The wheels of an underwater pool cleaner need a soft tread that grips wet tile, plaster and liner. Owners replace it at home, without glue or tools.

Interfaces, from the wheel's axis and the rim's middle plane:
- rim 174.4 mm in diameter at its crown, 174 mm at its edges, 21 mm wide, with flat edges about 2 mm deep
- rolling diameter 180 mm
- the cleaner's side wall lies 19 mm from the middle plane

Loads:
- drive torque up to 1 N m
- 25 N on one wheel when it is set down on the pool deck
- side scuffing when the cleaner turns

It stays in chlorinated or salt water and sun. 120,000 are needed a year.

No glue and no tools means the tyre has to hold by its own stretch. TPU is elastic enough for that, resists scuffing and can be injection moulded like the harder plastics.

Two bands inside, each 5 mm wide, are moulded to 170.9 mm, 2% under the rim. They grip near its edges. Between them the bore is relieved to 172 mm, which clears the rim once the tyre is stretched, so the pressure stays on the bands. Lips on both sides reach in to 158 mm and wrap the rim's edges, which stops the tyre from walking off sideways in a turn.

The tread is 26 mm wide, 2.5 mm thick over the relief and about 2.9 mm over the bands, slightly crowned, with 3 mm corners. Its inner side is 13 mm from the middle plane, 6 mm clear of the wall. The tool parts at the crown. The lip must stretch about 9% to come off the core, which TPU allows, so no collapsing core is needed.

The crown is moulded to 177 mm, smaller than the tyre rolls. On the rim the bands grow 1.6 mm in radius and lift the whole tread by about 1.5 mm, so a crown moulded to 180 mm would measure about 183 mm. Fitted, crown and relief grow to about 180 and 175 mm, and the relief clears the rim's 174.4 mm.

CAD program (CadQuery, mm):

```python
"""Tyre."""

import cadquery as cq

STRETCH = 0.02  # of the bands on the rim; the tyre is drawn unstretched
WHEEL_R = 90  # as it rolls, stretched on the rim
TREAD_R, RELIEF_R = WHEEL_R - 1.5, 86  # as moulded; on the rim the bands lift both by about 1.5
TYRE_W = 26
RIM_R = 87.2
RIM_W = 21
LIP_R = 79

w, crown, bore = TYRE_W / 2, 0.3, RIM_R * (1 - STRETCH)
tyre = (
    cq.Workplane("XZ")
    .polyline([
        (LIP_R, -w + 0.3), (TREAD_R - crown, -w), (TREAD_R, 0), (TREAD_R - crown, w), (LIP_R, w - 0.3),
        (LIP_R, RIM_W / 2), (bore, RIM_W / 2), (bore, 5.5), (RELIEF_R, 4),
        (RELIEF_R, -4), (bore, -5.5), (bore, -RIM_W / 2), (LIP_R, -RIM_W / 2),
    ])  # two bands grip the rim
    .close()
    .revolve(360, (0, 0, 0), (0, 1, 0))
    .edges("<Z or >Z")
    .fillet(3)
)

result = tyre
```
